Design the flexible stay that stops a picture frame's folding leg at 35 degrees. The datum is the anchor eyelet's centre on the frame's flat back: x right, y up, z outward.

- The eyelet has a 3 mm barrel, and a 9 mm washer lies on the stay.
- The leg's hinge pin passes through (−82, 123, 1.2) and rises 32.5 degrees to the right. The leg's inner face is 1.2 mm outside the pin's axis.
- The stay's other end lies on that face, 70 to 110 mm from the pin, where the leg is at least 50 mm wide. A bought toothed clip, 18 mm long and 15 mm wide, goes over it.
- Tension is 6 N when someone lifts the frame by its leg.
- With the leg folded, only 2.4 mm is left between leg and back, and the stay must lie in it.
- Dry rooms, 50,000 a year.

Woven polyester ribbon is strong, folds flat and stretches little. The clip sets its width at 15 mm. At 0.3 mm thick it folds away easily under the leg. The weakest place is beside the hole, where 6 N gives 1.7 MPa (6/(11.8 × 0.3)).

The free length decides the leg's angle: about 80 mm between the folds reaches the leg at 35 degrees. The ribbon meets the leg some 97 mm from the pin and nearly square to it, so a small error in length changes the angle little.

Each end has to lie flat on its own face. The anchor end has a 3.2 mm hole with 7.5 mm of tail behind its centre. The first fold starts 11 mm past that centre, clear of the washer. That fold is slanted 28 degrees, so that the ribbon heads for the leg without twisting. A second fold lays the last 20 mm on the leg, enough for glue and the 18 mm clip.

Cutting the ribbon hot seals its edges; both folds are then creased.

The model, in FreeCAD:

```python
"""Ribbon. Taut, from its eyelet at the origin to the leg's inner face.

Here x runs along the anchor end, 135 degrees anticlockwise from the brief's x; z is outward as there.
HINGE_X, HINGE_Y and RIBBON_EYE are measured from the middle of the frame's back, x right and y up.
"""

import FreeCAD as App
import Part
from FreeCAD import Vector
from math import acos, atan2, cos, degrees, radians, tan

EYELET_HOLE = 3.2
HINGE_X = -13
HINGE_Y = 27.5
HINGE_SLANT = 32.5
KNUCKLE_BORE = 1.6
LEAF_T = 0.4
BARREL_R = KNUCKLE_BORE / 2 + LEAF_T
LEG_OPEN = 35
RIBBON_W, RIBBON_T, RIBBON_R, RIBBON_EYE = 15, 0.3, 0.6, (69, -95.5)
RIBBON_TAIL, RIBBON_TAB, RIBBON_SLANT, RIBBON_SKEW, RIBBON_RISE = 7.5, 11, 45, 28, 53
RIBBON_LAP = 20


def pos(x=0, y=0, z=0):
    """A shift."""
    return App.Placement(Vector(x, y, z), App.Rotation())


def rot(axis, angle):
    """A turn about an axis through the origin."""
    return App.Placement(Vector(0, 0, 0), App.Rotation(axis, angle))


X, Y, Z = Vector(1, 0, 0), Vector(0, 1, 0), Vector(0, 0, 1)
HINGE_SEAT = pos(HINGE_X, HINGE_Y) * rot(Z, HINGE_SLANT)
HINGE = HINGE_SEAT * pos(z=BARREL_R)
SWUNG = HINGE * rot(X, -LEG_OPEN)
LEG = SWUNG * pos(z=BARREL_R)
RIBBON = pos(*RIBBON_EYE) * rot(Z, 90 + RIBBON_SLANT)


def fold(at, skew, angle):
    """The ribbon's place and heading after a slanting fold that starts at a place."""
    centre = RIBBON_T + RIBBON_R if angle > 0 else -RIBBON_R
    drift = -radians(abs(angle)) * (RIBBON_R + RIBBON_T / 2) * tan(radians(skew))
    return at * rot(Z, skew) * pos(y=drift, z=centre) * rot(Y, -angle) * pos(z=-centre) * rot(Z, -skew)


def ribbon_runs():
    """Tab, stay and lap: the length of each, and the skew and angle of the fold at its end."""
    stay_place = fold(RIBBON * pos(RIBBON_TAB), RIBBON_SKEW, RIBBON_RISE)
    leg = stay_place.inverse() * LEG
    origin = leg.Base
    normal = leg.Rotation.multVec(Z)
    angle, skew = acos(normal.z), atan2(normal.y, normal.x)
    reach = (origin - Vector(0, 0, RIBBON_T)).dot(normal) / normal.x
    stay = reach - (RIBBON_R + RIBBON_T) * tan(angle / 2) / cos(skew)
    return [(RIBBON_TAIL + RIBBON_TAB, RIBBON_SKEW, RIBBON_RISE), (stay, degrees(skew), -degrees(angle)), (RIBBON_LAP, 0, 0)]


def outline(place, points):
    """A closed polygon through points given in a place's own xy plane."""
    corners = [place.multVec(Vector(x, y, 0)) for x, y in points]
    return Part.makePolygon(corners + corners[:1])


at, lead, half = pos(-RIBBON_TAIL), 0, RIBBON_W / 2
pieces = []
for length, skew, angle in ribbon_runs():
    trail = half * tan(radians(skew))
    run = outline(at, [(-lead, half), (lead, -half), (length + trail, -half), (length - trail, half)])
    pieces.append(Part.Face(run).extrude(at.Rotation.multVec(Vector(0, 0, RIBBON_T))))
    at, lead = at * pos(length), trail
    if angle:
        t, w = RIBBON_T / 2, half / cos(radians(skew))
        sections = []
        for k in range(5):
            place = fold(at, skew, angle * k / 4) * rot(Z, skew) * pos(z=RIBBON_T / 2) * rot(Y, 90)
            sections.append(outline(place, [(-t, -w), (t, -w), (t, w), (-t, w)]))
        pieces.append(Part.makeLoft(sections, True))
        at = fold(at, skew, angle)

ribbon = pieces[0].multiFuse(pieces[1:])

result = ribbon.cut(Part.makeCylinder(EYELET_HOLE / 2, 4 * RIBBON_T, Vector(0, 0, -2 * RIBBON_T)))
Part.show(result)
```
